This arm joins the left drive wheel and a castor to one pivot, so that they share the load. Measure from the wheel's axle and the gearmotor's mounting face.

The gearmotor sits inboard: pilot 70, four M6 on a 72 square. The tyre, 150 x 44, starts 13 mm outboard. The pivot's hub, 45 in diameter, is 270 ahead and 57 up. The castor's seat plate, 12 thick, has its underside 30 up and its rear edge 363 ahead. The motor's lead box, 40 x 24, is 240 ahead at axle height and stands 7 outboard of the face.

The arm swings 3 degrees each way onto stops 5 below axle height, 345 ahead and 86 behind. They lie in slots that run from 4 inboard to 19 outboard.

The tyre carries 2250 N and 680 N sideways, the castor 3 kN. 300 a year.

Sideways force governs, because a flat arm is weak that way. I use 15 mm S355, laser-cut. At the lead box's window, 240 mm ahead of the tyre, about 78 mm of depth remains: 680 x 240 / (78 x 15² / 6) = 56 MPa. The arm is deepest near the hub.

The tyre starts 13 mm out, inside that thickness. So a recess of 158 diameter is milled in the outboard face, leaving 10 mm under the gearmotor, 3 mm beside the tyre and 4 round it. Two 6.6 mm holes hold the plate down for this cut.

Hub and castor seat are welded in, the seat in an open slot at the nose. Two stretches of the lower edge are cut at 3 degrees, so that they land flat on the stops. Zinc plating follows.

CAD program (CadQuery, mm):

```python
"""Left wheel carrier."""

import math
import cadquery as cq

THICK_PLATE = 12
RIB_YS = (-345, 86)
WHEEL_D = 150
AXLE_Z = WHEEL_D / 2
CARRIER_T = 15
WHEEL_RECESS, WHEEL_RECESS_R, CARRIER_WEB = WHEEL_D + 8, 4, 10  # the tyre runs in a recess of the carrier
CARRIER_TOOLING = ((-88, 100), (88, 100))  # holes that hold the carrier down while its recess is milled
GEAR_HEAD = 90
GEAR_PILOT = 70
GEAR_BOLTS = 72
GEAR_NECK_Y = -120
ROCKER_Y, ROCKER_Z, ROCKER_SWING, ROCKER_STOP_Z = -270, 132, 3, 70  # a tyre takes 41% of its rocker's load, 2250 N when laden
ROCKER_HUB_D = 45
CASTOR_H = 105
SEAT_SLOT_YS = (-415, -363)
WHEEL_LEADS = 120
CLEAR = {3: 3.4, 4: 4.5, 5: 5.5, 6: 6.6, 8: 9, 10: 11}


def outline(*corners):
    """A polygon; a third number rounds that corner."""
    points = [c[:2] for c in corners]
    sketch = cq.Sketch().polygon(points + points[:1])
    for u, v, radius in (c for c in corners if len(c) == 3):
        sketch = sketch.reset().vertices(cq.selectors.NearestToPointSelector((u, v, 0))).fillet(radius)
    return sketch.reset()


def stop_face(rib_y):
    """The stretch of the rocker's lower edge that lands flat in this rib's slot at full swing."""
    swing = math.radians(math.copysign(ROCKER_SWING, rib_y - ROCKER_Y))
    c, s = math.cos(swing), math.sin(swing)
    v = ROCKER_STOP_Z - ROCKER_Z
    ends = (rib_y + y - ROCKER_Y for y in (-14, 10))
    return [(ROCKER_Y + u * c - v * s, ROCKER_Z + u * s + v * c) for u in ends]


def make_wheel_carrier():
    """The right rocker's arm: gearmotor at the rear, hub in the middle, and a slot in its nose for the castor's seat. x = 0 is the gearmotor's face, y = 0 the axle with -y ahead, and z = 0 the floor, 75 below the axle."""
    head, nose, leads = GEAR_HEAD / 2, SEAT_SLOT_YS[0], GEAR_NECK_Y - WHEEL_LEADS
    front, rear = map(stop_face, RIB_YS)
    profile = outline(
        (nose, CASTOR_H - 18, 4), *front, (leads - 40, 48, 10), (-head - 25, 50, 10),
        (-head - 3, AXLE_Z - head, 6), (head + 3, AXLE_Z - head, 6),
        *rear, (rear[1][0], 112, 6), (head, 124, 20),
        (ROCKER_Y + 110, ROCKER_Z + 2, 60), (ROCKER_Y, ROCKER_Z + ROCKER_HUB_D / 2 + 11, 60), (nose, ROCKER_Z + 6, 10),
    )
    slot_y0, slot_y1 = nose - 1, SEAT_SLOT_YS[1]
    slot_z0, slot_z1 = CASTOR_H - 0.3, CASTOR_H + THICK_PLATE

    # the motor's lead box
    lead_box = (
        cq.Workplane("YZ", origin=(0, leads, AXLE_Z))
        .rect(46, 30)
        .extrude(CARRIER_T)
        .edges("|X")
        .fillet(5)
    )
    recess = (
        cq.Workplane("YZ", origin=(CARRIER_WEB, 0, AXLE_Z))
        .circle(WHEEL_RECESS / 2)
        .extrude(CARRIER_T)
        .faces("<X")
        .edges()
        .fillet(WHEEL_RECESS_R)
    )
    return (
        cq.Workplane("YZ")
        .placeSketch(profile)
        .extrude(CARRIER_T)
        .moveTo(ROCKER_Y, ROCKER_Z)
        .circle((ROCKER_HUB_D + 0.2) / 2)
        .cutBlind(CARRIER_T)
        .moveTo((slot_y0 + slot_y1) / 2, (slot_z0 + slot_z1) / 2)
        .rect(slot_y1 - slot_y0, slot_z1 - slot_z0)
        .cutBlind(CARRIER_T)
        .cut(lead_box)
        .moveTo(0, AXLE_Z)
        .circle((GEAR_PILOT + 0.4) / 2)
        .cutBlind(CARRIER_T)
        .moveTo(0, AXLE_Z)
        .rect(GEAR_BOLTS, GEAR_BOLTS, forConstruction=True)
        .vertices()
        .circle(CLEAR[6] / 2)
        .cutBlind(CARRIER_T)
        .pushPoints(CARRIER_TOOLING)
        .circle(CLEAR[6] / 2)
        .cutBlind(CARRIER_T)
        .cut(recess)
    )


def make_left_wheel_carrier():
    return make_wheel_carrier().mirror("YZ")


result = make_left_wheel_carrier()
```
